- A loose cutting blade for a robotic lawn mower. Three swing on a disc that turns at 2,800 rpm, and they are thrown outward by the spin.
- Datum: the disc's axis, mm.
- Pivot at radius 73.5: a screw with a shoulder 5.4 across and 1.1 long, under a head 9.4 across.
- The tip must cut at radius 90 or more; a fixed shield stands at radius 103.
- The disc's edge is at radius 86. After hitting something hard, the blade should be able to fold under it.
- It cuts wet grass, meets twigs and grit, and must not rust fast.
- The owner replaces it; it should still cut when the disc runs the other way.
- 300,000 a year, spares not counted.

A sharp edge that lasts in wet grass points to hardenable stainless steel: 420, blanked soft, hardened to 52 HRC and then ground.

The blade is 35 × 18 × 0.6 mm, with its hole 9 mm from one end. So it reaches 26 mm past the pivot, to radius 99.5, and its corners still clear the shield by 3 mm. Folded back a quarter turn, its tip lies at radius 78, under the disc, and its outer corner at about 86, level with the disc's edge.

It weighs 2.6 g and pulls with 18 N at speed. Beside the hole 6.5 mm² of steel are left, which see only 18 / 6.5 = 2.8 MPa, so thin sheet is enough, and a light blade does less harm.

The 5.7 mm hole has 0.3 mm of play on the shoulder, and the sheet 0.5 mm under the head, so it swings freely with some dirt in the joint. Both long edges are ground at 20° from the same face, which leaves a 0.05 mm edge and lets the blade cut in either direction.

The model, in build123d:

```python
"""Blade."""

from functools import cache
from math import radians, tan
from build123d import *

SIDES = (1, -1)  # left, right
BLADE_L = 35
BLADE_W = 18
BLADE_T = 0.6
BLADE_HOLE = 9
BEVEL, BLADE_BORE = 20, 5.7


@cache
def make_blade():
    """The common 35 x 18 blade of robotic mowers, ground along both long edges. The origin is the hole's centre on the underside, 73.5 from the disc's axis; x points outward."""
    with BuildPart() as blade:
        with BuildSketch():
            with Locations((BLADE_L / 2 - BLADE_HOLE, 0)):
                RectangleRounded(BLADE_L, BLADE_W, 0.5)
            Circle(BLADE_BORE / 2, mode=Mode.SUBTRACT)
        extrude(amount=BLADE_T)
        for side in SIDES:
            with BuildSketch(Plane.YZ):
                Polygon((side * BLADE_W / 2, 0.05), (side * (BLADE_W / 2 - 3), 0.05 + 3 * tan(radians(BEVEL))), (side * BLADE_W / 2, 2), align=None)
            extrude(amount=BLADE_L, both=True, mode=Mode.SUBTRACT)
    return blade.part


result = make_blade()
```
